- Removable top of a film carriage: holds two film rollers' upper bearings, a gearmotor and belt gear.
- x rearward from the drive axle, y right of centre (mm).
- Bearing housings, 40 spigots 8 long, at (345, −5), (345, 105); three M5 each on a 50 circle, first at 60°.
- Gearmotor below, (256, 0): 32 pilot, four M5 on 52 at 45°.
- Belt tensioners, M5: (278.1, 67.7), (370, 57).
- Dancer: 20 bush (250, 178), 10 stop pin (281.7, 192.8), M6 spring pin (325, 148), sensor's bracket welded on at (295, 178).
- M8: posts (223.5, −87.5), (223.5, 207.5), (425.5, −87.5); hinge post (345, 205); cover clip (425.5, 207.5).
- M12 × 1 switch (412, 0); 12.5 grommet (226, 90).
- Room: x 206 to 444, y −102 to 222.
- 400 N sideways per roller. Indoors; 300 a year.

The plate is loaded mostly in its own plane, so bending doesn't set its thickness; the things it holds do. At 8 mm it carries the whole length of the bearing spigots and gives M5 screws eight millimetres of thread, so tensioners and housings need no nuts underneath.

It is laser-cut from S235, 233 × 320 mm, which stays 3 mm clear of what stands in front of it. The laser also makes the larger clearance holes; the gearmotor's four are drilled. The two 40 mm bearing holes are bored afterwards, because the rollers must run parallel and their belts must track. The bush hole and the stop pin's 9.97 mm hole are reamed for a press fit.

Posts and hinge get 9 mm holes, so the plate can shift slightly until the rollers turn freely. The fourth corner has no post beneath, only an M8 thread for the cover's clip. Powder coating is masked at the fits.

The part in FreeCAD (millimetres):

```python
"""Top plate."""

import math
import FreeCAD as App
import Part
from FreeCAD import Vector

CLEAR = {3: 3.4, 4: 4.5, 5: 5.5, 6: 6.6, 8: 9, 10: 11, 12: 13.5}


def sin(angle):
    return math.sin(math.radians(angle))


def cos(angle):
    return math.cos(math.radians(angle))


def polar(radius, angle, centre=(0, 0)):
    return centre[0] + radius * cos(angle), centre[1] + radius * sin(angle)


def grid(xs, ys):
    return [(x, y) for x in xs for y in ys]


EYELET_D = 12.5
BUSH_D = 20
BACK_X = 206
BACK_T = 5
PLATE_T = 8
FRAME_X, FRAME_Y, POST_W = (BACK_X + BACK_T, 438), (-100, 220), 25
CORNERS = grid((FRAME_X[0] + POST_W / 2, FRAME_X[1] - POST_W / 2), (FRAME_Y[0] + POST_W / 2, FRAME_Y[1] - POST_W / 2))
LID_X = (207, 444)
LID_T = 1.5
STRETCH = [(345, -5), (345, 105)]
BOSS_PCD = 50
BOSS_HOLE = 40
FILM_MOTOR, MOTOR_PCD = (256, 0), 52
THROW = 3
JOCKEYS = [((280, 70), 50), ((370, 60), 90)]  # centre, way of the throw
JOCKEY_SCREWS = [polar(-THROW, way, centre) for centre, way in JOCKEYS]
GATE_AT = (345, 205)
GATE_SWITCH = (412, 0)
DANCER_AT = (250, 178)
CAM_R = 30
CAM_STOP = (35, 25)
DANCER_PINS = [(DANCER_AT[0], DANCER_AT[1] - CAM_R), (325, DANCER_AT[1] - CAM_R)]
SHELF_WAY = (226, 90)


def rounded_plate(x0, x1, y0, y1, r):
    box = Part.makeBox(x1 - x0, y1 - y0, PLATE_T, Vector(x0, y0, 0))
    upright = [e for e in box.Edges if e.BoundBox.ZLength > PLATE_T / 2]
    return box.makeFillet(r, upright)


def holes(d, *points):
    return [Part.makeCylinder(d / 2, PLATE_T + 2, Vector(x, y, -1)) for x, y in points]


def circle_of(count, pcd, centre=(0, 0), first=0):
    return [polar(pcd / 2, first + k * 360 / count, centre) for k in range(count)]


def boss_screws(centre):
    return circle_of(3, BOSS_PCD, centre, 60)


plate = rounded_plate(LID_X[0] + LID_T + 0.5, LID_X[1] - LID_T - 0.5, *FRAME_Y, 2)

cutters = holes(BOSS_HOLE, *STRETCH)
cutters += holes(5, *(p for c in STRETCH for p in boss_screws(c)), *JOCKEY_SCREWS)
cutters += holes(BUSH_D, DANCER_AT)
cutters += holes(CLEAR[8], GATE_AT, *CORNERS[:3])
cutters += holes(8, CORNERS[3])
cutters += holes(32.2, FILM_MOTOR)
cutters += holes(CLEAR[5], *circle_of(4, MOTOR_PCD, FILM_MOTOR, 45))
cutters += holes(9.97, polar(*CAM_STOP, DANCER_AT))
cutters += holes(6, DANCER_PINS[1])
cutters += holes(12, GATE_SWITCH)
cutters += holes(EYELET_D, SHELF_WAY)

result = plate.cut(cutters)
Part.show(result)
```
